Design the carrier for the ballast of a feed pushing robot, 100 a year. The ballast is 14 steel slabs, each 420 across, 200 long and 30 thick, stacked flat. Each has a notch, 20 wide and 28 deep, in the middle of its left and right sides for the tie rods. With the battery on top the load is 300 kg, or 6 kN in a 2 g jolt.

Heights are from the floor:
- Two frame rails run along the robot. Their inner faces are 442 apart and reach from 270 to 310. The carrier hangs between them.
- Two M12 tie rods stand 192 either side of the middle, halfway along the slabs. Their anchors, 12 deep, sit under the carrier and must stay above 45.
- Two upright plates, 4 thick, close front and rear, with 206 between them. Their lower corners are cut off, 12 × 12.

Keep the load as low as you can. Wash water must run out. Hands reach the open edges during assembly.

One sheet folded to a U does the job: the floor carries the slabs and the walls hang from the rails. I use 4 mm stainless 304, cut by laser and bent twice on the brake.

It is 442 wide outside, so the walls lie against the rails. The inner bend radius is 6, which leaves 422 of flat floor for the 420 slab. The underside is at 61, so a 12 mm anchor ends at 49. The walls rise to 300, which gives 30 mm of overlap with the rails for the welds. In the walls, 6,000 / (2 × 222 × 4) is only 3.4 MPa. The lowest slab is far stiffer than the floor and passes its load to the sides.

The length is 222, so the sheet runs 4 past each closing plate and leaves a corner for its weld. Three 13.5 holes lie on the middle line: two for the rods, and one for what seeps under the lowest slab, which covers it. The rest of the wash water runs out at the four lower corners, where the cut closing plates leave gaps 6 wide at the bends; these must stay free of weld. The front and rear edges are broken 0.3 by hand. So are the inner top edges of both walls: hands lower the slabs in there, and would otherwise meet a sharp edge over the whole 222. The outer top edges lie against the rails and stay square.

The part in build123d (millimetres):

```python
"""Pocket for the ballast. Its underside is on z = 0, which is 61 above the floor; y runs along the robot."""

from build123d import *

EDGE_BREAK = 0.3  # the chamfer on cut edges that a hand meets
TUBE = 40
WHEEL_TRACK = 700
WHEEL_W = 80
TYRE_Z = 25
BRACKET_T = 12
DRIVE_X = WHEEL_TRACK / 2 - TYRE_Z - WHEEL_W / 2  # the wheel bracket's outer face
WHEEL_PAD_T = 12
RAIL_X = DRIVE_X - BRACKET_T - WHEEL_PAD_T - TUBE / 2
POCKET_T = 4
POCKET_R = 6
POCKET_Z = 61
POCKET_TOP = 300
POCKET_L = 222
POCKET_W = 2 * RAIL_X - TUBE
TIE_X = 192
CLEAR = {3: 3.4, 4: 4.5, 5: 5.5, 6: 6.6, 8: 9, 10: 11, 12: 13.5, 16: 16.5}
DOWN = (Align.CENTER, Align.CENTER, Align.MAX)


def drills(d, depth, places, point=False):
    """Holes that go down from their places; a blind one for a tap ends in the pilot drill's point."""
    with BuildPart(mode=Mode.PRIVATE) as holes:
        with Locations(*places):
            Cylinder(d / 2, depth, align=DOWN)
            if point:
                Cylinder(0.42 * d, depth + 0.6 * d, align=DOWN)
                with Locations((0, 0, -depth - 0.6 * d)):
                    Cone(0, 0.42 * d, 0.25 * d, align=DOWN)
    return holes.part


def channel(w, h, t, r, length):
    """Sheet bent to a U, w across x and h high outside, with its floor on z = 0."""
    with BuildPart(mode=Mode.PRIVATE) as bent:
        with BuildSketch(Plane.XZ):
            with Locations((0, h)):
                RectangleRounded(w, 2 * h, r + t)
                RectangleRounded(w - 2 * t, 2 * (h - t), r, mode=Mode.SUBTRACT)
            split(bisect_by=Plane.XZ.offset(-h), keep=Keep.TOP)
        extrude(amount=length / 2, both=True)
    return bent.part


dressed = True

with BuildPart() as pocket:
    add(channel(POCKET_W, POCKET_TOP - POCKET_Z, POCKET_T, POCKET_R, POCKET_L))
    if dressed:
        rims = edges().filter_by(Axis.Y).group_by(Axis.Z)[-1].sort_by(Axis.X)[1:3]  # the walls' inner top edges; the outer ones lie against the rails
        chamfer(faces().filter_by(Axis.Y).edges() + rims, EDGE_BREAK)
    add(drills(CLEAR[12], POCKET_T, [(x, 0, POCKET_T) for x in (-TIE_X, 0, TIE_X)]), mode=Mode.SUBTRACT)  # the middle one drains what seeps under the lowest slab

result = pocket.part
```
